The upper housing of a bench mixer covers the drive and carries the controls; 10,000 are needed yearly. Heights are from the bench, x and y (backwards) from the drive's axis. It sits at 36 on a base 107 wide, front at -89.5 with R12 corners, back radius 53.5 about y 3, whose 2 mm lip stands 1.75 inside the outline. M3 screws enter 8 mm at (±47.5, -50) and (±16.2, 47.6). A 22 mm square stem, corners R5, circles at 3 mm radius down to 131.5, under a 52.5 mm skirt that sinks to 142.5. An arm below reaches 130.5. The front leans 18 degrees. From (0, -86.7) at height 54.5, up the slope, it takes a 19.4 x 13 snap-in switch at (-24, 8), for 2 mm at most including 0.65 of seal and paint; a 7 mm bush at (19, 46); 2.8 mm light pipes at (-29.5 and -14.5, 26.5); M3 countersunk screws at (±32, 36 and 63); and a 74 x 75 x 0.5 label, notched round the switch. A 9 mm cord grommet goes in the back at 50. Expect drips and ethanol.

Collar, bosses, label recess and switch window all come from one die in A380. Holes and threads follow in a jig, then powder coat, with the threads and the light pipes' holes plugged: 0.15 mm of paint across a 2.9 mm hole would leave 2.75 mm for a 2.8 mm pipe. The wall is 3 mm and the sides taper 1.5 degrees for release.

The stem's corners reach 13.5 + 3 = 16.5 mm from the axis. The mouth is 39 mm at its top and about 38 at its bottom, so 2.5 mm stays free. A collar raises the mouth to 140 mm. Drips from the skirt fall outside it, and the skirt still clears it by 2.5 mm at its lowest.

Behind the switch the wall thins to 1.2 mm. With seal and paint the barbs then grip 1.85 mm, inside their limit of 2. The label lies in a recess 0.5 mm deep with 0.3 mm round it. The four screw bosses run up the wall, so they leave the die with the core, and each has 9 mm of M3 thread.

The model, in build123d:

```python
"""Shell. z is the height from the bench; the drive's axis stands at y = 18, so y here is 18 more than in the brief."""

import math
from build123d import *

HALF, FRONT, BACK_Y = 53.5, -71.5, 21  # half width, front face and centre of the round back, at the seam
SEAM = 36
TOP = 136
TAPER = 1.5
SLOPE = 18
CORNER_R, EDGE_R, KNEE_R = 12, 8, 30
WALL, ROOT_R = 3, 0.8
LIP_H, LIP_INSET, LIP_PLAY = 2, 1.75, 0.5
PEDESTAL_D, PEDESTAL_H, COLLAR_D, COLLAR_H, MOUTH_D = 61, 1.5, 46, 4, 39
BOSS_X = 47.5
BOSS_Y = -32
BOSS_ANGLE = 70
BOSS_THREAD = 9
SHELL_SCREWS = [Pos(0, y) * Rot(Z=a) * Pos(BOSS_X, 0) for y, a in ((BOSS_Y, 0), (BOSS_Y, 180), (BACK_Y, BOSS_ANGLE), (BACK_Y, 180 - BOSS_ANGLE))]
CORD_Z = 50
CORD_HOLE = 9
CORD_EXIT = Pos(0, BACK_Y + HALF, SEAM) * Rot(X=TAPER) * Pos(0, 0, CORD_Z - SEAM) * Rot(X=-90)
PANEL = Pos(0, -68.7, 54.5) * Rot(X=90 - SLOPE)
OVERLAY_W, OVERLAY_H, OVERLAY_T, OVERLAY_R, NOTCH = 74, 75, 0.5, 2.5, (-9.5, 20)
KNOB_AT, ROCKER_AT, LAMPS = (19, 46), (-24, 8), [(-29.5, 26.5), (-14.5, 26.5)]
POT_HOLE = 7.2
PIPE_HOLE = 2.9
WINDOW = (19.4, 13)
ROCKER_WALL = 1.2
STANDOFFS = [(x, y) for x in (-32, 32) for y in (36, 63)]
AXIS_Y = 18
AXIS = Pos(0, AXIS_Y)
PITCH, RUN_OUT = {2: 0.4, 3: 0.5, 4: 0.7, 5: 0.8}, 3


def tan(degrees):
    return math.tan(math.radians(degrees))


def revolved(*points):
    with BuildPart() as part:
        with BuildSketch(Plane.XZ):
            Polygon(*points, align=None)
        revolve(axis=Axis.Z)
    return part.part


def tapped(d, depth):
    """A blind coarse thread, down from z = 0, and the drilled hole beyond it."""
    core, end = (d - PITCH[d]) / 2, -depth - RUN_OUT * PITCH[d]
    return revolved((0, 0), (d / 2, 0), (d / 2, -depth), (core, -depth), (core, end), (0, end - core * tan(31)))


def d_plan(half, front, centre=BACK_Y, corner=0):
    """Square in front and round behind."""
    with BuildSketch() as plan:
        with BuildLine():
            Polyline((-half, centre), (-half, front), (half, front), (half, centre))
            ThreePointArc((half, centre), (0, centre + half), (-half, centre))
        make_face()
        if corner:
            fillet(plan.vertices().group_by(Axis.Y)[0], corner)
    return plan.sketch


def seam_plan(inset):
    return d_plan(HALF - inset, FRONT + inset, corner=CORNER_R - inset)


def front_corners(part):
    return [e for e in part.edges() if e.center().Y < -BACK_Y and e.bounding_box().size.Z > 1]


def overlay_plan(play=0):
    half, (x, y) = OVERLAY_W / 2, NOTCH
    with BuildSketch() as plan:
        Polygon((x, 0), (half, 0), (half, OVERLAY_H), (-half, OVERLAY_H), (-half, y), (x, y), align=None)
        fillet(plan.vertices(), OVERLAY_R)
        if play:
            offset(amount=play)
    return plan.sketch


def shell_body(inset=0):
    with BuildPart() as body:
        with BuildSketch(Plane.XY.offset(SEAM)):
            add(d_plan(HALF - inset, FRONT + inset))
        extrude(amount=TOP - SEAM - inset, taper=TAPER)
        split(bisect_by=Plane(PANEL).offset(-inset), keep=Keep.BOTTOM)
        fillet(body.edges().filter_by(Axis.X).sort_by(Axis.Z)[1], KNEE_R - inset)
        fillet(front_corners(body), CORNER_R - inset)
        fillet(body.faces().sort_by(Axis.Z)[-1].edges(), EDGE_R - inset)
    return body.part


def shell_room():
    """The inside of the shell, with four screw bosses that run up the wall, a rebate for the base's lip and a thin place for the rocker's barbs."""
    with BuildPart() as room:
        add(shell_body(WALL))
        with BuildSketch(Plane.XY.offset(TOP)):
            with Locations(*[place * Pos(4, 0) for place in SHELL_SCREWS]):
                SlotCenterToCenter(8, 9)
        extrude(amount=SEAM - TOP, taper=0.75, mode=Mode.SUBTRACT)
        fillet([e for e in room.edges(Select.NEW) if e.center().Z > SEAM + 1], ROOT_R)
        with BuildSketch(Plane.XY.offset(SEAM)):
            add(seam_plan(LIP_INSET - LIP_PLAY))
            add(seam_plan(WALL + 0.4), mode=Mode.SUBTRACT)
        extrude(amount=LIP_H + LIP_PLAY, taper=2)
        for depth in (0, WALL):  # its lower edge runs out along the pull
            with BuildSketch(Plane(PANEL * Pos(ROCKER_AT) * Pos(0, -1.5 * depth, -ROCKER_WALL - depth))):
                RectangleRounded(WINDOW[0] + 5 + depth, WINDOW[1] + 2 + 4 * depth, 1)
        loft()
    return room.part


def shell_casting():
    with BuildPart() as shell:
        add(shell_body())
        for d, z, h, r in ((PEDESTAL_D, 0, PEDESTAL_H, 0.7), (COLLAR_D, PEDESTAL_H, COLLAR_H - PEDESTAL_H, 1.3)):
            with BuildSketch(Plane(AXIS).offset(TOP + z)):
                Circle(d / 2)
            extrude(amount=h, taper=5)
            fillet(shell.edges(Select.LAST).filter_by(GeomType.CIRCLE), r)
        with BuildSketch(Plane(AXIS).offset(TOP + COLLAR_H)):
            Circle(MOUTH_D / 2)
        extrude(amount=-COLLAR_H - WALL, taper=4, mode=Mode.SUBTRACT)
        add(shell_room(), mode=Mode.SUBTRACT)
        with BuildSketch(Plane(PANEL).offset(-OVERLAY_T)) as recess:
            add(overlay_plan(0.3))
        extrude(amount=1, taper=-10, mode=Mode.SUBTRACT)
        extrude(recess.sketch, amount=3, dir=(0, tan(2), 1), mode=Mode.SUBTRACT)  # its upper edge is a ramp
        with BuildSketch(Plane(PANEL)):
            with Locations(ROCKER_AT):
                RectangleRounded(*WINDOW, 0.5)
        extrude(amount=-WALL, mode=Mode.SUBTRACT)
    return shell.part


with BuildPart() as shell:
    add(shell_casting())
    with Locations(PANEL * Pos(Z=-OVERLAY_T)):
        with Locations(*LAMPS):
            Hole(PIPE_HOLE / 2, WALL)
        with Locations(KNOB_AT):
            Hole(POT_HOLE / 2, WALL)
        with Locations(*STANDOFFS):
            CounterSinkHole(1.7, 3.4, WALL, 90)
    with Locations(CORD_EXIT):
        Hole(CORD_HOLE / 2, 2 * WALL)
    with Locations(*[Pos(Z=SEAM) * place * Rot(X=180) for place in SHELL_SCREWS]):
        add(tapped(3, BOSS_THREAD), mode=Mode.SUBTRACT)

result = shell.part
```
